Moving core of a solenoid gas valve, 3,000 a year. Datum: its lower end, z up.

Below, it clamps a flat spring's hub (11 mm face); the spring's arms reach out under it and must stay free. A 7.97 mm stem enters to z 3.1, then its M5 thread runs from 4.6 to 11.1. Around it is a tube of 18.4 mm bore, which it must not touch.

Above is the fixed pole. Its face is at z 25.4 and its rim, 15 mm in bore, reaches down to 23.3. A 0.8 mm washer, 12 mm outside and 7 inside, lies on the armature's top as a stop, and 1.1 mm of lift must remain. A closing spring, 6 mm outside, has its lower end at 20.5.

The magnet must overcome 22.5 N of spring force at full lift. Dry gas surrounds the piece and it must not rust.

It has to carry flux and live in the gas, so it is 430 ferritic stainless steel. It is turned complete and annealed after the last cut, because cutting stresses would spoil the magnetic properties.

The length follows from the stack: 25.4 less 1.1 of lift and 0.8 of washer leaves 23.5 mm. The body is 17.7 mm in diameter, as large as the tube allows with 0.35 of room all round, since a wider gap costs pull.

A nose of 14 mm, 3 long, goes up into the pole's rim with 0.5 mm of room. At rest it is already 0.2 inside, so the rim helps to pull from the start.

The foot, 11 mm across and 1 high, bears only on the spring's hub and keeps the body off the arms. A reamed 8 mm recess centres the stem ahead of the M5 thread. On top, a 6.2 mm pocket, 3 deep, holds the closing spring.

CAD program (OpenSCAD, mm):

```openscad
// Armature.

$fn = 96;

TAP_DRILL_M5 = 4.2;
POINT = 140;  // drill point
EDGE = 0.3;
REAM_STOCK = 0.2;
REAM_ROOM = 0.5;
HUB_D = 11;
STEM_D = 5;
STEM_BORE = 8;
STEM_REAM = 3.5;
STEM_TAP = 14;
ARMATURE_D = 17.7;
ARMATURE_L = 23.5;
FOOT_L = 1;
NOSE_D = 14;
NOSE_L = 3;
POCKET_D = 6.2;
POCKET_L = 3;
eps = 0.01;

// Round piece from its half section, as [diameter, z] points.
module turned(points) {
    rotate_extrude()
        polygon([for (p = points) [p[0] / 2, p[1]]]);
}

function point_length(d) = d / 2 / tan(POINT / 2);

// What a drill takes out below z = 0.
module drilled(d, depth) {
    turned([[0, eps], [d, eps], [d, -depth], [0, -depth - point_length(d)]]);
}

// Flat-bottomed hole below z = 0.
module bore(d, depth) {
    translate([0, 0, -depth])
        cylinder(d = d, h = depth + eps);
}

ARMATURE_NOSE = [
    [ARMATURE_D, ARMATURE_L - NOSE_L - EDGE],
    [ARMATURE_D - 2 * EDGE, ARMATURE_L - NOSE_L],
    [NOSE_D, ARMATURE_L - NOSE_L],
    [NOSE_D, ARMATURE_L]
];
ARMATURE_FOOT = [
    [HUB_D, 0],
    [HUB_D, FOOT_L],
    [ARMATURE_D - 2 * EDGE, FOOT_L],
    [ARMATURE_D, FOOT_L + EDGE]
];

module armature() {
    difference() {
        turned(concat([[0, 0]], ARMATURE_FOOT, ARMATURE_NOSE, [[0, ARMATURE_L]]));

        translate([0, 0, ARMATURE_L]) {
            bore(TAP_DRILL_M5, ARMATURE_L);
            bore(POCKET_D, POCKET_L);
        }

        rotate([180, 0, 0]) {
            drilled(STEM_BORE - REAM_STOCK, STEM_REAM + REAM_ROOM);
            bore(STEM_BORE, STEM_REAM);
            bore(STEM_D, STEM_TAP);
        }
    }
}

armature();
```
